One lamp lead in a toy has to cross a joint that turns without end. A flat ring on the turning side and a bronze wiper on the fixed side make the contact. The ring is to be designed, for 200,000 toys a year with one in each.

- Current: 15 mA at 4.5 V. Speed: 19 rpm.
- Wiper: 1.6 mm wide, pressing with 0.25 N at a radius of 7.6 mm. It may run up to 0.5 mm off its track.
- Carrier: an ABS disc 2.5 mm thick. On its underside a hub 11.6 mm across stands inside the ring, and a land 0.25 mm high, with an inner diameter of 18.1 mm, surrounds it. The ring's running face must stand proud of this land.
- A slot through the disc, 9.9 mm from the axis, measures 1.2 mm radially and 2.4 mm across; the land is open beside it.
- A wire is soldered on from the disc's upper side.

Brass C260 suits all three demands: it solders easily, bends without cracking and runs well under bronze. A blank is stamped from 0.3 mm strip and its tab bent up in the same tool.

The ring is 12.4 mm inside and 18 mm outside. The track is thus 2.8 mm wide, which leaves 0.6 mm on each side of the wiper. The land centres the outer edge with 0.05 mm of play, and the face stands 0.05 mm proud of it. The back is flat and is glued to the disc.

The wire needs its joint away from the track, since solder there would lift the wiper. So a tab 2 mm wide leaves the outer edge and turns up through the slot with an inside radius of 0.4 mm. It ends 2.9 mm above the disc, which gives the iron room. Brass still leads heat down to the glued ring, and the ABS under it softens near 95 °C. So the tab's end is tinned before the ring is glued on, and the iron then stays on the joint for 1 s at most.

CAD program (build123d, mm):

```python
"""Inner ring. The same functions also shape the outer ring round it, which carries the lamp's other lead."""

import math
from build123d import *

S = "smooth"  # marks a point that a curve runs through; all other points are corners
RINGS, RING_T, RING_BEND_R, RING_TAB_R, RING_TAB = [(6.2, 9), (10.8, 13.6)], 0.3, 0.4, 9.9, (2, 5)
SCARF, SCARF_GAP = 6, 1.6  # degrees either way; the outer ring is open at a slant, which its wiper bridges


def polar(r, angle, centre=(0, 0)):
    return centre[0] + r * math.cos(math.radians(angle)), centre[1] + r * math.sin(math.radians(angle))


def strip(start, steps, thick, radius, y0, y1):
    """A bent strip along X from start, underside on z = 0. A step is (straight length, then a bend; up is positive)."""
    spot, heading = Vector(start, 0), 0
    sides = [[(spot.X, lift)] for lift in (0, thick)]
    for length, bend in steps:
        spot += Vector(polar(length, heading))
        reach = radius + thick if bend > 0 else -radius
        centre = spot + Vector(polar(reach, heading + 90))
        for side, lift in zip(sides, (0, thick)):
            side += [(*polar(reach - lift, heading - 90 + bend * share, tuple(centre)), *[S][:share == 0.5]) for share in ((0, 0.5, 1) if bend else (0,))]
        heading += bend
        spot = centre + Vector(polar(reach, heading - 90))
    points = sides[0] + sides[1][::-1]
    edges = [Edge.make_three_point_arc(a[:2], b[:2], c[:2]) if S in b else Edge.make_line(a[:2], b[:2]) for a, b, c in zip(points, points[1:] + points[:1], points[2:] + points[:2]) if S not in a]
    return Solid.extrude(Face(Wire(edges)).moved(Plane.XZ.offset(-y0).location), (0, y1 - y0, 0))


def ring_steps(inner, outer):
    """Where a ring's tab starts along X, and its steps; the outer ring's tab points inward."""
    middle = (inner + outer) / 2
    return middle if outer < RING_TAB_R else -middle, [(abs(RING_TAB_R - middle) - RING_T / 2 - RING_BEND_R, 90), (RING_TAB[1], 0)]


def slip_ring(inner, outer):
    """Its tab stands up through the carrier and takes the wire."""
    with BuildPart() as piece:
        with BuildSketch():
            Circle(outer)
            Circle(inner, mode=Mode.SUBTRACT)
            if outer > RING_TAB_R:
                ends = [(Vector(polar(inner, side - SCARF)), Vector(polar(outer, side + SCARF))) for side in (-SCARF_GAP, SCARF_GAP)]
                Polygon(*(a + (b - a) * share for (a, b), shares in zip(ends, ((-0.5, 1.5), (1.5, -0.5))) for share in shares), align=None, mode=Mode.SUBTRACT)
        extrude(amount=RING_T)
        add(strip(*ring_steps(inner, outer), RING_T, RING_BEND_R, -RING_TAB[0] / 2, RING_TAB[0] / 2))
    return piece.part


result = slip_ring(*RINGS[0])
```
